A servo motor's rotor core is built from two packs of 0.5 mm sheets, and 3.92 million of these sheets are needed a year; they must lock to each other in the die and carry the magnets' flux and up to 23.3 N·m to the shaft at up to 3000 rpm. About the shaft's axis, the sheet presses on a knurled seat of 32.08 mm with a groove 6 wide whose floor is 14 mm from the axis, and carries ten bonded magnets with a 38.03 mm inner radius, each spanning 32°. The magnets of the second pack must sit 3° round from those of the first, to reduce cogging.

I stamp the sheet in M400-50A. The bore is 32 mm, so the knurl grips it by 0.08 mm as drawn. A tab 5.9 mm wide runs in the shaft's groove, 0.3 mm clear of its floor, and shares the torque.

The rim is 76 mm across, which leaves 0.03 mm under the magnets for adhesive. Between magnets there are 4°, or 2.65 mm at the rim. A nib 2.4 wide and 0.8 high stands in each gap and places the magnets.

All ten nibs are turned 1.5° from symmetry about the tab. Turning the second pack over puts its nibs 1.5° the other way, so one die gives the 3° step.

Five half-sheared pegs, 3 mm across and 0.25 high, press into pits in the next sheet with 0.02 mm of grip. Five 6 mm windows lie between them on the same 53 mm circle.

The part in build123d (millimetres):

```python
"""Rotor lamination."""

import math
from build123d import *

CORE_SEAT_D = 32
CORE_WAY_W, CORE_WAY_DEEP, TAB_PLAY = 6, 2, 0.1  # the groove that clocks the rotor's packs
SHEET = 0.5
LOCK_H = 0.25
LOCK_GRIP = 0.02
POLES = 10
CORE_D = 76
SKEW = 3
NIB_W = 2.4
NIB_H = 0.8
WINDOW_D = 6
WINDOW_PCD = 53
ROTOR_LOCK_D = 3


def polar(radius, angle):
    return radius * math.cos(math.radians(angle)), radius * math.sin(math.radians(angle))


ROTOR_WINDOWS, ROTOR_LOCKS = ([polar(WINDOW_PCD / 2, first + 720 / POLES * k) for k in range(POLES // 2)] for first in (90, 270))


def discs(points, diameter, plane):
    with BuildSketch() as faces:
        with Locations(*points):
            Circle(diameter / 2)
    return plane * faces.sketch


def level(z):
    return Plane.XY.offset(z)


def locked_sheet(section, locks, diameter, end):
    """A sheet with a pit below and a peg above at each lock. The end sheet of a pack is pierced there, which parts it from the next pack in the die."""
    with BuildPart() as sheet:
        extrude(section, SHEET)
        extrude(discs(locks, diameter, level(0)), SHEET if end else LOCK_H, mode=Mode.SUBTRACT)
        if not end:
            extrude(discs(locks, diameter + LOCK_GRIP, level(SHEET)), LOCK_H)
    return sheet.part


def core_outline():
    """The rotor's rim, with a nib between each two magnets. It stands half the skew off the tab, and the second pack is turned over"""
    with BuildSketch() as rim:
        Circle(CORE_D / 2)
        with PolarLocations(CORE_D / 2, POLES, 180 / POLES - SKEW / 2):
            RectangleRounded(2 * NIB_H, NIB_W, 0.3)
    return rim.sketch


def core_bore():
    """With the tab that runs in the shaft's groove"""
    with BuildSketch() as bore:
        Circle(CORE_SEAT_D / 2)
        with Locations((0, CORE_SEAT_D / 2 - CORE_WAY_DEEP + 0.3)):
            RectangleRounded(CORE_WAY_W - TAB_PLAY, 2 * CORE_WAY_DEEP, 0.4, align=(Align.CENTER, Align.MIN), mode=Mode.SUBTRACT)
    return bore.sketch


end = False

with BuildSketch() as section:
    add(core_outline())
    add(core_bore(), mode=Mode.SUBTRACT)
    with Locations(*ROTOR_WINDOWS):
        Circle(WINDOW_D / 2, mode=Mode.SUBTRACT)

result = locked_sheet(section.sketch, ROTOR_LOCKS, ROTOR_LOCK_D, end)
```
